Design the rear top cover of a cleaning robot. It sheds water and carries a few fittings, and it must come off rearward while the arm stays in place.

Datum: the robot's middle, x forward, y left, heights from the middle of the 1.5 mm seam above the cabinet. The cabinet is 380 mm wide and ends at x -320. There its rear panel has a lip, 344 mm wide, that rises to 10.25 mm and closes the hood's rear end. A fixed deck cover begins at x 156.5. The arm's 100 mm post stands at (120, -65). On it sits the collar of the arm's sleeve, 172 mm across, which roofs the hood's opening; its rim ends 38 mm up at the post's axis and falls by 9° toward the front. The arm turns overhead, 121 mm up within 150 mm of the post's axis and 137 mm up out to 226 mm.

Fittings:
- stop button mount, 36 mm bore, at (-205, 78)
- conduit guide, M32, at (-24, -134)
- four blocks, cemented inside the side walls at x -125 and 15, by which the hood is screwed to the cabinet's rails from below
- on each side, at x -198 and 35 mm up, a 62 mm scanner with a cable at its centre and M3 screws 18 mm before and behind; its shell has screws 50 mm behind and 14 mm lower, and 70 mm behind and 23 mm lower.

Sixty a year.

At sixty a year a vacuum-formed ABS sheet suits a shell of this size, because it needs only one simple form. Forming asks for draft and soft edges, so the sides lean in by 3° and the long edges are rounded to 12 mm. The wall is 3.1 mm.

The scanners set the shape. They need upright side faces reaching about 70 mm above the cabinet, so the hood rises to a crest of about 112 mm at the rear and slopes down toward the arm. Where the arm sweeps over the crest's front edge, 110 mm up, about 27 mm remain. A crest of 125 mm would leave only about 14 mm. That can crush a finger, which needs 25 mm, and hands reach close by for the stop button; the other 2 mm allow for the spread of formed sheets. The scanners' faces don't need more height. The 27 mm spare a finger, but not a whole hand, which needs 100 mm: the hood would have to stay under 37 mm there, and the scanners' faces need 70 mm. So the arm's controls must also limit its force until it can't injure a caught hand; that limit is still to be set and measured.

For removal, the arm's opening is not a hole but a 106 mm wide slot, open at the front edge. It clears the post by 3 mm and lets the hood slide back. The sides' lower edges stay 0.75 mm above the seam's middle; the rear edge lies 13 mm up, about 3 mm above the panel's lip. The remaining holes are drilled after trimming: 38 mm for the stop button, 32.5 mm for the conduit guide, and 10 and 3.4 mm at the scanners.

CAD program (CadQuery, mm):

```python
"""Hood. Here the seam's middle, the brief's zero for heights, lies at z = 800 (SEAM_Z)."""

import math
import cadquery as cq

REAR = -320
HALF = 190
SEAM_GAP = 1.5
SEAM_Z = 800
FORMED_WALL, HOOD_DRAFT, HOOD_EDGE = 3.1, 3, 12
HOOD_LINE = [(-350, 790, 0), (-228, 901, 200), (-152, 912, 60), (-100, 910, 50), (-12, 861, 200), (100, 837, 400), (160, 831, 300), (330, 799, 0)]  # x, z, corner radius; the crest leaves a finger's room under the arm
HOOD_END = 155
ARM_HOLE = 106
POD_AT = (-198, 835)
POD_SCREWS = ((-50, -14), (-70, -23))
STOP_AT = (-205, 78)
STOP_HOLE = 38
CONDUIT_X = -24
CONDUIT_Y = -134
CONDUIT_HOLE = 32.5
ARM_AT = (120, -65)


def outline(points):
    """A wire through points (u, v) or (u, v, corner radius)."""
    wire = cq.Wire.makePolygon([cq.Vector(*p[:2]) for p in points], close=True)
    for u, v, *r in points:
        if r and r[0]:
            corner = min(wire.Vertices(), key=lambda vertex: (vertex.Center() - cq.Vector(u, v)).Length)
            wire = wire.fillet2D(r[0], [corner])
    return wire


def inset(points, wall):
    """The same outline, one wall further in."""
    flat = [cq.Vector(*p[:2]) for p in points]
    turn = math.copysign(1, sum(a.cross(b).z for a, b in zip(flat, flat[1:] + flat[:1])))
    out = []
    for a, b, c, (_, _, *r) in zip(flat[-1:] + flat, flat, flat[1:] + flat[:1], points):
        m, n = (cq.Vector(0, 0, turn).cross(way).normalized() for way in (b - a, c - b))
        corner = b + (m + n) * (wall / (1 + m.dot(n)))
        out.append((corner.x, corner.y, r[0] - math.copysign(wall, m.cross(n).z * turn) if r and r[0] else 0))
    return out


def drill(place, d, depth, points=((0, 0),), top=1):
    """Holes that go down the place's z axis, from top above it to depth below it."""
    return cq.Workplane(place).workplane(offset=top).pushPoints(points).circle(d / 2).extrude(-(top + depth))


def hood_side(wall, z):
    return HALF - wall - (z - SEAM_Z) * math.tan(math.radians(HOOD_DRAFT))


def hood_body(wall):
    """Hood and deck as one form, which runs on past their edges; with a wall, its inside."""
    (x0, _, _), (x1, _, _), low, high = HOOD_LINE[0], HOOD_LINE[-1], SEAM_Z - 60, SEAM_Z + 200
    plane = cq.Plane.XZ(origin=(0, HALF + 10, 0))
    profile = outline(inset([*HOOD_LINE, (x1, low), (x0, low)], wall)).moved(cq.Location(plane))
    section = (
        cq.Workplane("YZ", origin=(-400, 0, 0))
        .polyline([(side * hood_side(wall, z), z) for side, z in ((-1, low), (1, low), (1, high), (-1, high))])
        .close()
        .extrude(800)
    )
    return (
        cq.Workplane(plane)
        .add(profile)
        .toPending()
        .extrude(2 * (HALF + 10))
        .intersect(section)
        .edges()
        .filter(lambda e: abs(e.Center().y) > 150 and min(v.Z for v in e.Vertices()) > low + 20)
        .fillet(HOOD_EDGE - wall)
    )


def on_hood(x, y):
    """A place on the hood's skin that looks outward."""
    body = hood_body(0).val()
    line = cq.Edge.makeLine(cq.Vector(x, y, SEAM_Z), cq.Vector(x, y, 2 * SEAM_Z))
    point = max((v.Center() for v in line.intersect(body).Vertices()), key=lambda p: p.z)
    spot = cq.Vertex.makeVertex(point.x, point.y, point.z)
    skin = min(body.Faces(), key=lambda face: face.distance(spot))
    return cq.Plane(point, (0, 1, 0), skin.normalAt(point))


def pod_place(side):
    """On the hood's side wall: x to the front, z outward."""
    x, z = POD_AT
    tilt = math.radians(HOOD_DRAFT)
    return cq.Plane((x, side * hood_side(0, z), z), (1, 0, 0), (0, side * math.cos(tilt), math.sin(tilt)))


SCANNER_SCREWS = ((-18, 0), (18, 0))

# Open toward the front under the sleeve's collar, so that the hood comes off rearward with the arm in place.
arm_slot = (
    cq.Workplane("XY", origin=(*ARM_AT, SEAM_Z))
    .center(20, 0)
    .slot2D(40 + ARM_HOLE, ARM_HOLE)
    .extrude(SEAM_Z)
)

hood = (
    hood_body(0)
    .cut(hood_body(FORMED_WALL))
    .intersect(
        cq.Workplane("XY", origin=(REAR, -2 * HALF, SEAM_Z + SEAM_GAP / 2))
        .box(HOOD_END - REAR, 4 * HALF, SEAM_Z - SEAM_GAP / 2, centered=False)
    )
    .cut(arm_slot)
    .cut(drill(on_hood(*STOP_AT), STOP_HOLE, FORMED_WALL + 3, top=2))
    .cut(drill(on_hood(CONDUIT_X, CONDUIT_Y), CONDUIT_HOLE, FORMED_WALL + 2))
)
for side in (-1, 1):
    screws = [(x, -side * y) for x, y in (*POD_SCREWS, *SCANNER_SCREWS)]
    hood = hood.cut(drill(pod_place(side), 3.4, FORMED_WALL + 1, screws))
    hood = hood.cut(drill(pod_place(side), 10, FORMED_WALL + 1))

result = hood
```
